Inside a rotating concrete drum, a flat mixing blade 5 mm thick, 160 mm wide and 700 mm long is held clear of the wall by two supports, one on each face, 250 mm either side of its middle. The blade's centre is 400 mm from the drum's axis, its width points outward, and its length lies at 35 degrees to the axis. Each support ends on a flat 100 mm square pad whose face is 684 mm from the axis and is turned 8.2 degrees round the axis from the blade's centre line. Wet concrete pushes square to the blade with about 1.3 kN per support, once a turn. Four supports per drum make 1,200 a year.

Concrete tries to fold the blade over, so each support is a cantilever from its pad. With the push at the blade's centre, about 271 mm from the pad, the moment is 1,300 × 0.271 = 350 Nm.

S235 angle, 63 × 63 × 6 mm, has a section modulus near 6,000 mm³ and sees 58 MPa. A 45 × 45 × 5 mm angle would see about 139 MPa, too much for welds loaded at every turn.

One flange lies flat on the blade across its full 160 mm width, which gives long welds. The other stands up from it and supplies the stiffness. The piece is 351 mm long at the angle's heel and 359 mm to its longest corner, so saw the stock to the longer figure. Its inner end is square. The outer end takes a compound cut of 6.7 and 4.7 degrees, because the pad is turned to the drum's curve and the blade lies obliquely. With that cut it sits flat without packing.

The part in CadQuery (millimetres):

```python
"""Blade strut. x runs outward along the angle's heel, from the middle of its length, not from the drum's axis; the face y = 0 lies on the blade."""

from math import asin, atan, cos, degrees, radians, sin, sqrt, tan
import cadquery as cq

BRACE = {"w": 63, "h": 63, "wall": 6}
DRUM_D = 1400
WALL = 6
TRACK_T = 3
SHELL_R = DRUM_D / 2 - TRACK_T
BORE_R = SHELL_R - WALL
BLADE_T = 5
HIGH_BLADE_H = 160
HIGH_BLADE_R = 400
BLADE_ANGLE = 35
BLADE_STRUT_AT, PAD_W = 250, 100
STRUT_FOOT = (  # sideways
    (BLADE_STRUT_AT - BRACE["h"] / 2) * sin(radians(BLADE_ANGLE))
    - (BLADE_T + BRACE["w"]) / 2 * cos(radians(BLADE_ANGLE))
)
PAD_R = sqrt(BORE_R ** 2 - (PAD_W / 2) ** 2) - BLADE_T
PAD_TURN = degrees(asin(STRUT_FOOT / PAD_R))


def blade_strut_cut():
    """Length, mitre and bevel that stand a strut on its pad."""
    s, c, slope = sin(radians(BLADE_ANGLE)), cos(radians(BLADE_ANGLE)), tan(radians(PAD_TURN))
    heel = PAD_R / cos(radians(PAD_TURN)) - slope * (BLADE_STRUT_AT * s - BLADE_T / 2 * c)
    return heel - HIGH_BLADE_R + HIGH_BLADE_H / 2, degrees(atan(slope * c)), degrees(atan(slope * s))


length, mitre, bevel = blade_strut_cut()
w, h, wall = BRACE["w"], BRACE["h"], BRACE["wall"]

bar = (
    cq.Workplane("YZ", origin=(-length / 2, 0, 0))
    .polyline([(0, 0), (w, 0), (w, wall), (wall, wall), (wall, h), (0, h)])
    .close()
    .extrude(length + 2 * w)
)
end_plane = cq.Plane(
    origin=(length / 2, 0, 0),
    normal=(1, -tan(radians(mitre)), -tan(radians(bevel))),
)
offcut = cq.Workplane(end_plane).rect(4 * w, 4 * w).extrude(4 * w)

result = bar.cut(offcut)
```
